The wheel turns a toy quadcopter's rotor shaft, and also passes the rotor's lift to a bearing. z = 0 is the underside of that bearing, a bronze bush of 4 mm with a 2 mm bore and 0.15 mm chamfers.

- Pinion: 10 teeth, module 0.3, 20 degrees, shifted by +0.35 module, 11.12 mm away, toothed from z = -4.5 to -0.5.
- Shaft: a knurled seat of 2.05 mm above a 3 mm head, whose top is at z = -3.2. The wheel slides down over a 1.95 mm journal to reach it.
- At rest the wheel must leave 0.5 mm of end play below the bush.
- Bosses nearby limit it to 10.4 mm radius.
- 5.6 mN m at 5,800 rpm, 23 mN m when blocked, 0.45 N of lift.
- Make it light and true-running. Quantity: 400,000 a year.

Centre distance and pinion fix 64 teeth, shifted by -0.35 module, and a tip diameter of 19.6 mm. For backlash, 0.06 mm comes off these teeth alone, because the pinion's tips have none to spare. The centres, 0.02 mm further apart than the pitch circles ask, add 0.015 mm.

The 4 mm hub runs from the shaft's head to 0.5 mm below the bush. In flight its top face rubs there: 0.45 N on the 6.6 mm² between the bush's chamfers is 0.07 MPa, easy for acetal on oiled bronze. The head lifts the hub from below, so the press fit carries only torque. Its bore is 2.0 mm on the 2.05 mm knurl.

Teeth 2 mm wide see 23 / 9.6 = 2.4 N, and a little more with friction, when the rotor is blocked. A 1 mm web with six 3.8 mm holes saves weight. It lies at mid-height of the rim, so the moulding shrinks evenly. Three gates in a ring under the web keep the wheel round.

The model, in CadQuery:

```python
"""Main gear. The top of its hub bears the rotor's lift against the bush, whose underside, the brief's z = 0, is at z = 6.8 here."""

import math
import cadquery as cq

MODULE = 0.3
WHEEL_TEETH = 64
PROFILE_SHIFT = 0.35
PRESSURE_ANGLE = 20
BACKLASH = 0.06  # all off the wheel's teeth, so that the pinion's tips keep a land of 0.1
WHEEL_Z, WHEEL_FACE, WHEEL_RIM_D, WHEEL_WEB, WHEEL_HUB_D, WHEEL_HOLE_D, WHEEL_HOLE_R = 3.6, 2, 16, 1, 4, 3.8, 5
SHAFT_Z = 2.8
SHAFT_HEAD_H = 0.8
SHAFT_SEAT_D = 2.05
END_PLAY, PRESS, LEAD_IN = 0.5, 0.05, 0.3
CARRIER_Z = 6.8


def polar(r, degrees):
    return cq.Vector(r * math.cos(math.radians(degrees)), r * math.sin(math.radians(degrees)), 0)


def lead_in(d, mouth, depth=LEAD_IN):
    """A chamfer at the mouth of a hole that runs up."""
    return cq.Workplane(obj=cq.Solid.makeCone(d / 2 + depth * 0.6, d / 2 - 0.02, depth, cq.Vector(0, 0, mouth)))


def gear_outline(teeth, shift, thinning=0):
    """Involute teeth, one of them on +x."""
    alpha, pitch_r = math.radians(PRESSURE_ANGLE), MODULE * teeth / 2
    base_r, tip_r, root_r = pitch_r * math.cos(alpha), pitch_r + MODULE * (1 + shift), pitch_r - MODULE * (1.25 - shift)
    thick = MODULE * (math.pi / 2 + 2 * shift * math.tan(alpha)) - thinning

    def flank(r, tooth, way):
        roll = math.acos(min(base_r / r, 1))
        half = thick / (2 * pitch_r) + math.tan(alpha) - alpha - math.tan(roll) + roll
        return polar(r, 360 * tooth / teeth + way * math.degrees(half))

    edges = []
    for k in range(teeth):
        rising, falling = ([flank(root_r + (tip_r - root_r) * i / 5, k, way) for i in range(6)] for way in (-1, 1))
        edges += [
            cq.Edge.makeSpline(rising),
            cq.Edge.makeThreePointArc(rising[-1], polar(tip_r, 360 * k / teeth), falling[-1]),
            cq.Edge.makeSpline(falling[::-1]),
            cq.Edge.makeThreePointArc(falling[0], polar(root_r, 360 * (k + 0.5) / teeth), flank(root_r, k + 1, -1)),
        ]
    return cq.Wire.assembleEdges(edges)


WHEEL_HUB = (SHAFT_Z + SHAFT_HEAD_H, CARRIER_Z - END_PLAY)

middle = WHEEL_Z + WHEEL_FACE / 2

rim = (
    cq.Workplane("XY")
    .add(gear_outline(WHEEL_TEETH, -PROFILE_SHIFT, BACKLASH))
    .toPending()
    .moveTo(0, 0)
    .circle(WHEEL_RIM_D / 2)
    .extrude(WHEEL_FACE)
    .translate((0, 0, WHEEL_Z))
)
web = (
    cq.Workplane("XY", origin=(0, 0, middle - WHEEL_WEB / 2))
    .circle(WHEEL_RIM_D / 2 + 0.5)
    .polarArray(WHEEL_HOLE_R, 0, 360, 6)
    .circle(WHEEL_HOLE_D / 2)
    .extrude(WHEEL_WEB)
)
hub = (
    cq.Workplane("XY", origin=(0, 0, WHEEL_HUB[0]))
    .circle(WHEEL_HUB_D / 2)
    .extrude(WHEEL_HUB[1] - WHEEL_HUB[0])
)
bore = (
    cq.Workplane("XY", origin=(0, 0, WHEEL_HUB[0]))
    .circle((SHAFT_SEAT_D - PRESS) / 2)
    .extrude(WHEEL_HUB[1] - WHEEL_HUB[0])
)

# the web's round edges, at the hub and at the rim, are centred on the axis
gear = (
    rim.union(web)
    .union(hub)
    .edges("%CIRCLE")
    .edges(cq.selectors.BoxSelector((-1, -1, middle - WHEEL_FACE / 3), (1, 1, middle + WHEEL_FACE / 3)))
    .fillet(0.4)
    .cut(bore)
    .cut(lead_in(SHAFT_SEAT_D - PRESS, WHEEL_HUB[0]))
)

result = gear
```
